In a load-carrying exoskeleton this bar joins the pelvis to the back frame and sets the back's length. It is the one of two bars that guides.

Datum: the lower pelvic sleeve's axis; x rearward, y up, at the setting next to the shortest.

- Two sleeves, 28 mm in diameter, cross the bar at (0, 0) and (−29.3, 76.4). Each has a 3.6 mm locking hole that faces forward and 35 degrees down.
- The bar slides in a box tube with a 39 × 19 mm bore, centred on x = −8.5. The tube's mouth is at y = 232.
- The tube carries an 8 mm index pin at (−17, 246) and an 8 mm stop sleeve at (1, 246), both across the bar.
- The pelvis moves from 15 mm nearer to 75 mm farther, in steps of 15, and stops positively at both ends.
- Load: 130 N m fore and aft.
- Dust and damp; the bar is slid by hand.
- 100 a year.

At full length only 93 mm of this bar is left in its tube, and that is the hard case. The 130 N m becomes a couple of 1.4 kN over those 93 mm. The weakest place is the upper window, where two rails 6 mm deep share it: 0.7 kN × 29 mm / 109 mm³ = 190 MPa, plus about 15 from overall bending. 7075-T6 yields near 500 MPa.

The blade is 38 × 18.2 mm, which leaves 1.0 mm of play fore and aft and 0.8 across. Seven slots take the index pin. They are 8.2 mm high to hold the length, and 10 mm long to forgive its position. A slot 98 mm long runs over the stop sleeve, and its ends are the limits.

Side pockets below leave a 4 mm web between 6 mm flanges. The bar is milled from both sides, with the sleeve seats bored and tapped M5 for locking screws. Hard anodising resists sliding wear.

CAD program (build123d, mm):

```python
"""Spine bar. The left bar guides. The right one floats across, so that the welded tubes may stand 1.6 too near or too far apart"""

from math import cos, radians, sin, tan
from build123d import *

LEG_LEAN = 2.5
LEG_AHEAD = 14
THIGH, SHANK, ANKLE_HEIGHT = 390, 440, 70
HIP_Z = ANKLE_HEIGHT + (THIGH + SHANK) * cos(radians(LEG_LEAN)) + LEG_AHEAD * sin(radians(LEG_LEAN))
PELVIS_X = 220
PELVIS_SLOPE = 43
PELVIS_GAP = 80
PELVIS_REACH = {"lower": 266, "upper": 283}
SLEEVE_D = 28
SLEEVE_LOCK = 215
HIP_OFFSET = 7
BACK_LEAN = 10
SPINE_W = 25
SPINE_D = 45
SPINE_FOOT = 232
SPINE_BAR_TOP = 400
FRAME_WALL = 3
PLATE_Y = -31
SPINE_PLAY, SPINE_FLOAT, SPINE_SLOT = (0.8, 1), 2.5, 10  # a bar's play across and fore and aft, and the floating bar's across
SPINE_Y = PLATE_Y + SPINE_D / 2
SPINE_BAR_T = SPINE_W - 2 * FRAME_WALL - SPINE_PLAY[0]
BACK_PITCH = 15
BACK_RANGE = (-15, 75)
LOCK_Z = 246
LOCK_Y = -17
LOCK_BOLT_Y = 1
LOCK_SLEEVE_D = 8
CUT = Mode.SUBTRACT
Z = Vector(0, 0, 1)
SIDES = {1: "left", -1: "right"}


def polar(r, angle, centre=(0, 0)):
    return centre[0] + r * cos(radians(angle)), centre[1] + r * sin(radians(angle))


def rectangle(x0, x1, y0, y1, *radius):
    return [(x0, y0, *radius), (x1, y0, *radius), (x1, y1, *radius), (x0, y1, *radius)]


def course(corners, closed=False):
    """Lines and arcs through corners (x, y) or (x, y, radius)."""
    points, spans, edges = [Vector(*c[:2]) for c in corners], [], []
    for k, (p, corner) in enumerate(zip(points, corners)):
        if len(corner) == 2:
            spans.append([p])
            continue
        a, b = (points[k - 1] - p).normalized(), (points[(k + 1) % len(points)] - p).normalized()
        r, half = corner[2], radians(a.get_angle(b)) / 2
        spans.append([p + a * (r / tan(half)), p + (a + b).normalized() * (r / sin(half) - r), p + b * (r / tan(half))])
    for span, following in zip(spans, spans[1:] + spans[:closed]):
        if len(span) == 3:
            edges.append(Edge.make_three_point_arc(*span))
        if (following[0] - span[-1]).length > 1e-5:
            edges.append(Edge.make_line(span[-1], following[0]))
    return edges


def outline(corners, on=Plane.XY):
    with BuildSketch(on) as sketch:
        make_face(course(corners, closed=True))
    return sketch.sketch


def slab(corners, z0, z1, mode=Mode.ADD, on=Plane.XY):
    """Extrudes an outline between two levels of a plane."""
    extrude(outline(corners, on.offset(z0)), z1 - z0, dir=on.z_dir, mode=mode)


def disc(d, z0, z1, at=(0, 0), mode=Mode.ADD, on=Plane.XY):
    with Locations(on.location * Pos(*at, (z0 + z1) / 2)):
        Cylinder(d / 2, abs(z1 - z0), mode=mode)


def holes(d, depth, way, mouths, sink=0):
    """Holes whose mouths face that way; sink is the diameter of a 90 degree countersink or lead-in."""
    below = (Align.CENTER, Align.CENTER, Align.MAX)
    with Locations(*(Plane(Vector(mouth), z_dir=way) for mouth in mouths)):
        Cylinder(d / 2, depth, align=below, mode=CUT)
        if sink:
            Cone(d / 2, sink / 2, (sink - d) / 2, align=below, mode=CUT)


def pierce(d, *points):
    with Locations(*points):
        Hole(d / 2)


def level(points, z):
    return [(x, y, z) for x, y in points]


def side_frame(x, y, z, angle=0):
    """X rearward and Y up, turned by an angle; Z points to the wearer's left."""
    return Pos(x, y, z) * Plane.YZ.location * Rot(0, 0, angle)


def point(frame, *local):
    return (frame * Pos(*local)).position


def seen_from(frame, world):
    return point(frame.inverse(), *world)


def housing_frame(side):
    return side_frame(side * PELVIS_X, 0, HIP_Z, PELVIS_SLOPE) * Pos(0, -HIP_OFFSET)


PELVIS_ROW = {"lower": -PELVIS_GAP / 2, "upper": PELVIS_GAP / 2}
SLEEVE_AT = {row: point(housing_frame(0), PELVIS_REACH[row], y) for row, y in PELVIS_ROW.items()}
BACK = Pos(SLEEVE_AT["lower"]) * Rot(BACK_LEAN, 0, 0)
floating = False

t, upper = SPINE_BAR_T / 2, tuple(seen_from(BACK, SLEEVE_AT["upper"]))[1:]
front, rear = (SPINE_Y + s * (SPINE_D - 2 * FRAME_WALL - SPINE_PLAY[1]) / 2 for s in (-1, 1))
nose = upper[0] - 17
with BuildPart() as bar:
    slab([(18, -18, 18), (18, 22, 40), (rear, 50, 40), (rear, SPINE_BAR_TOP, 3), (front, SPINE_BAR_TOP, 3),
          (front, upper[1] + 32, 20), (nose, upper[1] + 7, 19), (nose, upper[1] - 8, 19), (-14, -18, 18)], -t, t)
    for s in SIDES:
        holes(SLEEVE_D, 2 * t, Z * s, level([(0, 0), upper], s * t), SLEEVE_D + 0.8)
    for centre in ((0, 0), upper):
        disc(5, 0, 26, mode=CUT, on=Plane((*centre, 0), z_dir=(*polar(1, SLEEVE_LOCK), 0)))
    with BuildSketch():
        with Locations(*((LOCK_Y, LOCK_Z + z) for z in range(BACK_RANGE[0], BACK_RANGE[1] + 1, BACK_PITCH))):
            SlotOverall(SPINE_SLOT, 8.2)
        with Locations((LOCK_BOLT_Y, LOCK_Z + sum(BACK_RANGE) / 2)):
            SlotOverall(BACK_RANGE[1] - BACK_RANGE[0] + LOCK_SLEEVE_D, SPINE_SLOT, rotation=90)  # its ends meet the lock sleeve
    extrude(amount=t, both=True, mode=CUT)
    slab(rectangle(front + 6, rear - 6, 334, 392, 7), -t, t, CUT)
    pierce(24, (-11, 39))
    for s in SIDES:
        slab(rectangle(front + 6, rear - 6, 108, 218, 7), s * 2, s * t, CUT)
        if floating:
            blade = rectangle(front - 1, rear + 1, SPINE_FOOT + BACK_RANGE[0] - 10, SPINE_BAR_TOP)
            slab(blade, s * (SPINE_W - 2 * FRAME_WALL - SPINE_FLOAT) / 2, s * t, CUT)

result = bar.part
```
